Technicians reach a drone's flight controller and radio through an opening in its roof. Design the lid.

- It is needed 150 times a year.
- The roof recess has eight sides. Measured from its centre, the lid's nominal corners are (±78, ±45) and (±47, ±96) mm; the recess is 0.3 mm larger all round, with 5 mm corners.
- It rests on eight bosses whose tops lie 1.5 mm below the roof, and presses a foam seal.
- M2 countersunk screws, heads 4.5 mm, at (±55, ±66), (0, ±87.5) and (±69.5, 0).
- Nothing may stand above the roof.
- Loads are air flow, handling and the seal's push; weight matters.
- Outdoor use.

A flat lid with light loads needs no mould. I rout it from 1.5 mm phenolic laminate, which fills the recess exactly flush and is about half the weight of aluminium of the same thickness.

The outline keeps the nominal corners, with 5 mm radii to match the recess and 0.3 mm of play all round. The eight screws are at most 68 mm apart, which keeps a thin plate down on a soft seal.

Each hole is 2.2 mm with a 90° countersink to 4.5 mm. The cone is 1.15 mm deep, so 0.35 mm of straight hole remains beneath it. That is thin, and the screws must be tightened gently; the bosses directly under them take the force.

The model, in FreeCAD:

```python
"""Hatch."""

import FreeCAD as App
import Part
from FreeCAD import Vector


def mirrored(*quarter):
    """A quarter's points, repeated anticlockwise in all four quarters."""
    half = [*quarter, *((-x, y) for x, y in reversed(quarter))]
    return [*half, *((-x, -y) for x, y in half)]


THIN = 1.5
CLEAR = {2: 2.2, 2.5: 2.7, 3: 3.4, 4: 4.5}
SINK = {2: 4.5, 3: 6.72}  # ISO 10642 heads
HATCH_PLAN = mirrored((78, 45), (47, 96))
HATCH_CORNER_R = 5
HATCH_SCREWS = [(55, 66), (0, 87.5), (-55, 66), (-69.5, 0), (-55, -66), (0, -87.5), (55, -66), (69.5, 0)]  # one at each side of the hatch


plan = Part.makePolygon([Vector(x, y, 0) for x, y in [*HATCH_PLAN, HATCH_PLAN[0]]])
hatch = Part.Face(plan).extrude(Vector(0, 0, THIN))
corners = [e for e in hatch.Edges if e.BoundBox.ZLength > THIN / 2]
hatch = hatch.makeFillet(HATCH_CORNER_R, corners)

sink_depth = (SINK[2] - CLEAR[2]) / 2  # 90 degree countersink
for x, y in HATCH_SCREWS:
    hatch = hatch.cut(Part.makeCylinder(CLEAR[2] / 2, THIN + 2, Vector(x, y, -1)))
    hatch = hatch.cut(Part.makeCone(CLEAR[2] / 2, SINK[2] / 2, sink_depth, Vector(x, y, THIN - sink_depth)))

result = hatch
Part.show(result)
```
